At the foot of a slow vertical rotor, this piece joins a drive pulley to a long shaft tube and lets a 5 mm cable run up the middle. Distances run down from the top face of the lower bearing, which is 15 mm in bore and 9 long. Below the bearing come a sensor disc, 12 mm long, and an M14 × 1 lock nut, 7 mm long, that clamps both. A pulley of 12 mm bore sits from 45 to 61 mm down, with its M4 set screw at 48.5, and a slip ring's 7.8 mm shaft enters from below up to 67 mm and must be driven round. Above, the tube of 20 mm outside and 14.4 mm bore starts 14 mm over the bearing. Peak torque is 2.9 N m; one a year.

Every interface is round and on one axis, so this is a lathe part, in free-cutting 303 stainless that needs no coat. It is 111 mm long.

A 20 mm collar stands on the bearing and carries the tube. Above it a knurled shank, 25 mm long and 0.05 mm over the tube's bore, is pressed in. The 15 mm seat ends 20 mm down, 1 mm short of the bearing and disc together, so the nut clamps them and not the step.

The cable's bore is drilled from both ends, 9 mm from the top and 8 from below, where it also takes the slip ring's shaft. An M3 cross hole, 3 mm from the lower end, holds that shaft. A flat 0.5 mm deep takes the pulley's set screw.

The thinnest wall that carries the torque is 1.5 mm, at the flat. Round a mean area of 77 mm², peak torque gives 2,900 / (2 × 77 × 1.5) = 13 MPa there.

The model, in build123d:

```python
"""Lower journal. z = 0 is the shoulder that stands on the lower bearing."""

from build123d import *

ROTOR_BEARING = (15, 32, 9, 20.4)  # 6002-2RS
LEAD_IN = 0.5
DRILL_POINT = 0.6  # length of a 118 degree point, in radii
PRESS = 0.05  # interference of the knurled shank in the tube's bore, on the diameter
FLAT = 0.5
SLIP_RING_SCREW = 3
JOURNAL_COLLAR = 14
JOURNAL_END = 72
WIRE_BORE = 8
WIRE_STEP = (9, 55)
NUT_THREAD, THREAD_SPAN, PULLEY_SEAT, PULLEY_FLAT = 14, (20, 22, 31), 12, 28  # M14 x 1
TUBE_D = 20
TUBE_SEAT = 14.4
TUBE_GRIP = 25
Y = Vector(0, 1, 0)
ON_BASE = (Align.CENTER, Align.CENTER, Align.MIN)


def side_hole(d, depth, start, into):
    with Locations(Plane(start, z_dir=into)):
        Cylinder(d / 2, depth, align=ON_BASE, mode=Mode.SUBTRACT)


def pad(x0, x1, y0, y1, z0, z1, mode=Mode.ADD):
    with Locations(((x0 + x1) / 2, (y0 + y1) / 2, (z0 + z1) / 2)):
        Box(abs(x1 - x0), abs(y1 - y0), abs(z1 - z0), mode=mode)


def half_section(points):
    """Sketch of (radius, z) points, for a revolve about Z."""
    with BuildSketch(Plane.XZ) as sketch:
        with BuildLine():
            Polyline(*points, close=True)
        make_face()
    return sketch.sketch


wires, seat, grip, pulley, thread = WIRE_BORE / 2, ROTOR_BEARING[0] / 2, (TUBE_SEAT + PRESS) / 2, PULLEY_SEAT / 2, NUT_THREAD / 2
(a, b, c), top = THREAD_SPAN, JOURNAL_COLLAR + TUBE_GRIP
wider, step = WIRE_STEP[0] / 2, top - WIRE_STEP[1]
with BuildPart() as part:
    revolve(half_section([(wires, LEAD_IN - JOURNAL_END), (wires + LEAD_IN, -JOURNAL_END),
                          (pulley - LEAD_IN, -JOURNAL_END), (pulley, LEAD_IN - JOURNAL_END), (pulley, -c), (thread, 1 - c),
                          (thread, -b), (thread - 0.75, -b), (thread - 0.75, -a), (seat - LEAD_IN, -a), (seat, LEAD_IN - a), (seat, 0), (TUBE_D / 2, 0),
                          (TUBE_D / 2, JOURNAL_COLLAR), (grip, JOURNAL_COLLAR), (grip, top - 1), (grip - LEAD_IN, top),
                          (wider, top), (wider, step), (wires, step - DRILL_POINT * (wider - wires))]), Axis.Z)
    pad(pulley - FLAT, pulley, -pulley, pulley, -JOURNAL_END, PULLEY_FLAT - JOURNAL_END, Mode.SUBTRACT)
    side_hole(3, pulley, (0, -pulley, SLIP_RING_SCREW - JOURNAL_END), Y)  # M3, drives the slip ring

result = part.part
```
